- Job: drive a robot's swing gear from a servo motor.
- Gear: 100 teeth, module 2.5, 20°, 22 mm wide; centre distance 160 mm.
- Datum: the motor's flange face, distances measured toward the shaft's end. The gear's teeth lie at 57 to 79 mm.
- Shaft: 35 mm, with a shoulder at 6 mm and its end at 79 mm; key 10 × 8 × 50 mm, sunk 5 mm; M10 thread in the end, with a 45 mm washer.
- The pinion goes in with the motor, through a 96 mm hole.
- Torque 35 N·m, 87.5 at peak, both ways; up to 3,000 rpm, in grease.
- Number needed: 150 a year.

The centre distance settles the teeth: 2 × 160 / 2.5 - 100 = 28. Their tip diameter is 75 mm, which passes the 96 mm hole.

At peak torque the teeth carry 87.5 / 0.035 = 2,500 N, or about 130 MPa of bending over the gear's 22 mm. That is modest, but the load reverses at every cycle and the pinion turns fastest, so 16MnCr5 is hobbed, case-hardened and ground.

The toothed part is 26 mm wide and overlaps the gear by 2 mm at each side, so small height errors cost no contact. From there a plain 56 mm hub runs back to the shaft's shoulder and leaves 7.2 mm over the keyway.

The whole is 75 mm long and ends 2 mm past the shaft. The end washer therefore presses on the pinion and clamps it to the shoulder, while the key carries the torque.

The model, in CadQuery:

```python
"""Swing pinion. Z = 0 is its toothed end, 81 mm from the motor's flange face, and Z runs toward the motor."""

import math
import cadquery as cq

SHAFT = 35
KEY = (10, 8, 50, 5)
MODULE, PINION_TEETH, BACKLASH = 2.5, 28, 0.15
PINION_HUB = 56
PINION_LENGTH = 75
PINION_FACE = 26
PINION_TIP = MODULE * (PINION_TEETH + 2)
EDGE = 0.5


def polar(r, angle):
    return r * math.cos(math.radians(angle)), r * math.sin(math.radians(angle))


def tooth_gaps(teeth, z0, z1):
    """What the hob takes out to leave an involute spur gear, 20 degrees, with a tooth on +X."""
    pitch_r, pressure = MODULE * teeth / 2, math.radians(20)
    base_r, root_r, tip_r = pitch_r * math.cos(pressure), pitch_r - 1.25 * MODULE, pitch_r + MODULE
    involute = lambda a: math.tan(a) - a
    half = lambda r: math.degrees((math.pi * MODULE / 2 - BACKLASH) / (2 * pitch_r) + involute(pressure) - involute(math.acos(min(base_r / r, 1))))
    start = max(base_r, root_r)
    radii = [start + (tip_r - start) * k / 4 for k in range(5)]

    gaps = cq.Workplane("XY", origin=(0, 0, z0)).circle(MODULE * (teeth + 4) / 2)
    gaps = gaps.moveTo(*polar(start, -half(start)))
    for k in range(teeth):
        at, after = 360 * k / teeth, 360 * (k + 1) / teeth
        gaps = (
            gaps.spline([polar(r, at - half(r)) for r in radii[1:]], includeCurrent=True)
            .threePointArc(polar(tip_r, at), polar(tip_r, at + half(tip_r)))
            .spline([polar(r, at + half(r)) for r in radii[-2::-1]], includeCurrent=True)
        )
        if start > root_r:
            gaps = gaps.lineTo(*polar(root_r, at + half(start)))
        gaps = gaps.threePointArc(polar(root_r, (at + after) / 2), polar(root_r, after - half(start)))
        if start > root_r:
            gaps = gaps.lineTo(*polar(start, after - half(start)))
    return gaps.close().extrude(z1 - z0)


def keyway(z0, z1):
    """The slot in a hub for a servo's key (DIN 6885), on +X."""
    width, height, _, sunk = KEY
    return cq.Workplane("XY", origin=(0, 0, z0)).box(
        SHAFT / 2 + height - sunk + 0.3, width, z1 - z0, centered=(False, True, False)
    )


PINION_PROFILE = [
    (SHAFT / 2, EDGE),
    (SHAFT / 2 + EDGE, 0),
    (PINION_TIP / 2 - EDGE, 0),
    (PINION_TIP / 2, EDGE),
    (PINION_TIP / 2, PINION_FACE - EDGE),
    (PINION_TIP / 2 - EDGE, PINION_FACE),
    (PINION_HUB / 2 + 1, PINION_FACE),
    (PINION_HUB / 2, PINION_FACE + 1),
    (PINION_HUB / 2, PINION_LENGTH - EDGE),
    (PINION_HUB / 2 - EDGE, PINION_LENGTH),
    (SHAFT / 2 + EDGE, PINION_LENGTH),
    (SHAFT / 2, PINION_LENGTH - EDGE),
]

result = (
    cq.Workplane("XZ")
    .polyline(PINION_PROFILE)
    .close()
    .revolve(360, (0, 0, 0), (0, 1, 0))
    .cut(tooth_gaps(PINION_TEETH, -1, PINION_FACE + 1))
    .cut(keyway(-1, PINION_LENGTH + 1))
)
```
